A hoist's brake sits half sunk in a round dish of the motor's end shield, and the gap between them must be shut against dust and splashes, yet opened by hand to gauge the brake. Counted from the dish's rim, where it is 88 mm wide: the fixed magnet, 80 mm across, begins 1.2 mm inside and stands 17.8 mm out; next to it, further in, an armature of the same diameter moves by 0.3 mm and must not be touched. The brake runs dry and warm, beside a fan, and 2,000 are needed a year.

A rubber ring can seal on both parts without a screw or clamp. Its bore is 79.4 mm and is stretched onto the 80 mm magnet over a length of 5 mm. Its plug is 88.6 mm across and is squeezed into the 88 mm dish. A flange 2 mm thick stops it at the rim and gives the fingers an edge to pull. The magnet stands out far enough for the ring to be drawn back along it, except where the brake's leads cross.

Inside the dish the bore widens to 82 and then 83 mm, so the armature has about 1 mm free all round. The plug's inner end is tapered, to find its way in.

EPDM stands heat and weather, and no oil is expected in a dry brake. The ring is compression moulded, and the mould parts under the flange, where a trace of flash does no harm.

The model, in FreeCAD:

```python
"""Brake dust ring. z = 0 is the end shield's rim. It shuts the brake in, and is pulled back to gauge the air gap."""

import math

import FreeCAD as App
import Part
from FreeCAD import Vector

SHELL_END = -176
SHIELD_T = 5
BRAKE_D = 80
DUST_RING, DUST_RING_WALL, DUST_RING_GRIP = (-176, -186), 2, 0.6  # its ends; it is stretched on the yoke and pressed into the end shield's dish


def outline(corners):
    """A polygon of (u, v) or (u, v, corner radius), as a face in the XZ plane."""
    points = [Vector(c[0], 0, c[1]) for c in corners]
    bends = []
    for i, (u, v, *radius) in enumerate(corners):
        p = points[i]
        if radius and radius[0]:
            r = radius[0]
            a = (points[i - 1] - p).normalize()
            b = (points[(i + 1) % len(points)] - p).normalize()
            half = a.getAngle(b) / 2
            middle = p + (a + b).normalize() * (r / math.sin(half) - r)
            bends.append((p + a * (r / math.tan(half)), middle, p + b * (r / math.tan(half))))
        else:
            bends.append((p,))
    edges = []
    for bend, following in zip(bends, bends[1:] + bends[:1]):
        if len(bend) == 3:
            edges.append(Part.Arc(*bend).toShape())
        edges.append(Part.LineSegment(bend[-1], following[0]).toShape())
    return Part.Face(Part.Wire(edges))


def turn(*profile):
    """Revolves a profile of (diameter, z) or (diameter, z, corner radius) about z."""
    return outline([(d / 2, *rest) for d, *rest in profile]).revolve(Vector(0, 0, 0), Vector(0, 0, 1), 360)


SHIELD_DISH = 88

start, end = (SHELL_END - SHIELD_T - y for y in DUST_RING)
bore, plug, wall = BRAKE_D - DUST_RING_GRIP, SHIELD_DISH + DUST_RING_GRIP, DUST_RING_WALL
result = turn((BRAKE_D + 3, start), (plug - 2, start), (plug, start + 2), (plug - 0.4, 0), (plug + wall, 0), (plug + wall, wall, 0.8), (bore + 2 * wall, wall, 1), (bore + 2 * wall - 0.4, end, 0.8),
              (bore, end), (bore, 0), (BRAKE_D + 2, -1))

Part.show(result)
```
